Inside a hollow milling spindle, a stack of disc springs pulls the tool in through a drawbar. This part lies between the stack and a shoulder in the shaft, and is where the pull is adjusted. 300 spindles a year use one each.

- Fit in the shaft's 32 mm bore, on a shoulder that is open inside 21.3 mm diameter.
- Let the drawbar's 16 mm rod slide through by 8 mm.
- Support the first disc, which touches only at its outer edge, 31.5 mm across. The force is 1.7 kN without a tool, 3.5 kN after 3.5 mm of travel with one, and 5.6 kN at release.
- Before assembly into the shaft, hold the springs against the flat end of a gripper, 19 mm across and 17 mm over its two flats, with up to 1.7 kN.
- Take up 3 mm of length, with a means of trimming the pull.

In the shaft this ring is simply squeezed, because the shoulder lies right under the disc's edge. The harder case is on the bench, where the gripper holds it near the bore and the springs push at the rim.

That bends the 3 mm ring like a dish. With a lever of 6.8 mm, the stress at the bore is about 6 × 1,700 × 6.8 / (2π × 3² × 8.15 × ln(15.9 / 8.15)) = 225 MPa. Hardened 100Cr6 carries this easily and resists the disc's sharp edge. The ring is turned from bar, hardened and ground flat.

The 16.3 mm bore clears the rod but still catches the gripper's end. The outside is 31.8 mm with only a 0.1 mm chamfer, so the flat reaches 31.6 mm, just past the disc's 31.5 mm edge when both are central.

Thickness trims the pull: (3.5 − 1.7) / 3.5 = 0.5 kN per millimetre, so grinding off 0.2 mm lowers it by about 0.1 kN.

CAD program (OpenSCAD, mm):

```openscad
// Spring seat.

$fn = 96;

SPRING_BORE = 32;
DISC_BORE = 16.3;
SEAT_D = SPRING_BORE - 0.2;
SEAT_BORE = DISC_BORE;
SEAT_T = 3;  // its thickness is ground to set the pull
SEAT_EDGE = 0.1;
BORE_EDGE = 0.3;

module half_section() {
    outside = SEAT_D / 2;
    inside = SEAT_BORE / 2;
    polygon([
        [outside - SEAT_EDGE, 0],
        [outside, SEAT_EDGE],
        [outside, SEAT_T - SEAT_EDGE],
        [outside - SEAT_EDGE, SEAT_T],
        [inside + BORE_EDGE, SEAT_T],
        [inside, SEAT_T - BORE_EDGE],
        [inside, BORE_EDGE],
        [inside + BORE_EDGE, 0]
    ]);
}

rotate_extrude() half_section();
```
